Thin sheets, bonded into two packs, form the magnetic core of an eight-pole rotor turning at 7000 rpm.

- Shaft: 12.03 mm seat with one groove 3 mm wide, its floor 4.8 mm from the axis. The packs must grip the shaft and take their angle from the groove.
- Magnets: eight arcs round each pack, inner radius 9.73 mm, glued, with parallel gaps 1.1 mm wide between neighbours. They have to be located evenly while the glue sets.
- The two packs' poles must stand 7.5° apart, to smooth the torque. The same sheet has to serve both packs.
- The main field turns with the rotor, so it is steady in these sheets; passing the stator's 12 slots makes it ripple there at up to 1400 Hz.
- Yearly quantity: 870,000.

At 870,000 a year this is a stamping, from 0.35 mm M270-35A electrical steel: thin, low-loss sheet for a changing field. Bore and outline are cut in one stroke, so they stay concentric.

The body is 19.4 mm across, which leaves 0.03 mm of glue under the magnets. Eight ribs, 1 mm wide and 0.6 mm high, stand in the gaps and space the magnets. They are kept low because a rib as high as the magnets would lead flux from one pole to the next.

The 12 mm bore is smaller than the shaft's seat, so the pack presses on. A tab 2.9 mm wide reaches in to radius 5 and runs in the groove with 0.1 mm of side play, 0.2 mm clear of its floor.

The tab is set 3.75° off the middle of a pole. Turned over, the same sheet puts its poles 3.75° to the other side, and the two packs end up 7.5° apart.

The part in FreeCAD (millimetres):

```python
"""Rotor lamination."""

import FreeCAD as App
import Part
from FreeCAD import Vector

LAMINATION_T = 0.35
POLES = 8
SKEW = 7.5
CORE_D = 19.4
CORE_BORE = 12
CORE_TAB_R = 5
CORE_TAB_PLAY = 0.1
RIB_W = 1
RIB_H = 0.6
RIB_EDGE_R = 0.2
KEY_W = 3

ORIGIN = Vector(0, 0, 0)
Z = Vector(0, 0, 1)


def rounded_plate(length, width, corner):
    plate = Part.makeBox(length, width, LAMINATION_T, corner)
    upright = [e for e in plate.Edges if e.BoundBox.ZLength > LAMINATION_T / 2]
    return plate.makeFillet(RIB_EDGE_R, upright)


# the seams of the round faces lie under a rib and under the tab
core = Part.makeCylinder(CORE_D / 2, LAMINATION_T).rotated(ORIGIN, Z, 180 / POLES)
bore = Part.makeCylinder(CORE_BORE / 2, LAMINATION_T).rotated(ORIGIN, Z, 90 + SKEW / 2)

rib = rounded_plate(2 * RIB_H, RIB_W, Vector(CORE_D / 2 - RIB_H, -RIB_W / 2, 0))
ribs = [rib.rotated(ORIGIN, Z, (180 + 360 * i) / POLES) for i in range(POLES)]

# the tab in the bore stands half the skew off a pole
tab_w = KEY_W - CORE_TAB_PLAY
tab = rounded_plate(tab_w, KEY_W, Vector(-tab_w / 2, CORE_TAB_R, 0))
tab = tab.rotated(ORIGIN, Z, SKEW / 2)

lamination = core.cut(bore).multiFuse(ribs + [tab]).removeSplitter()

result = lamination
Part.show(result)
```
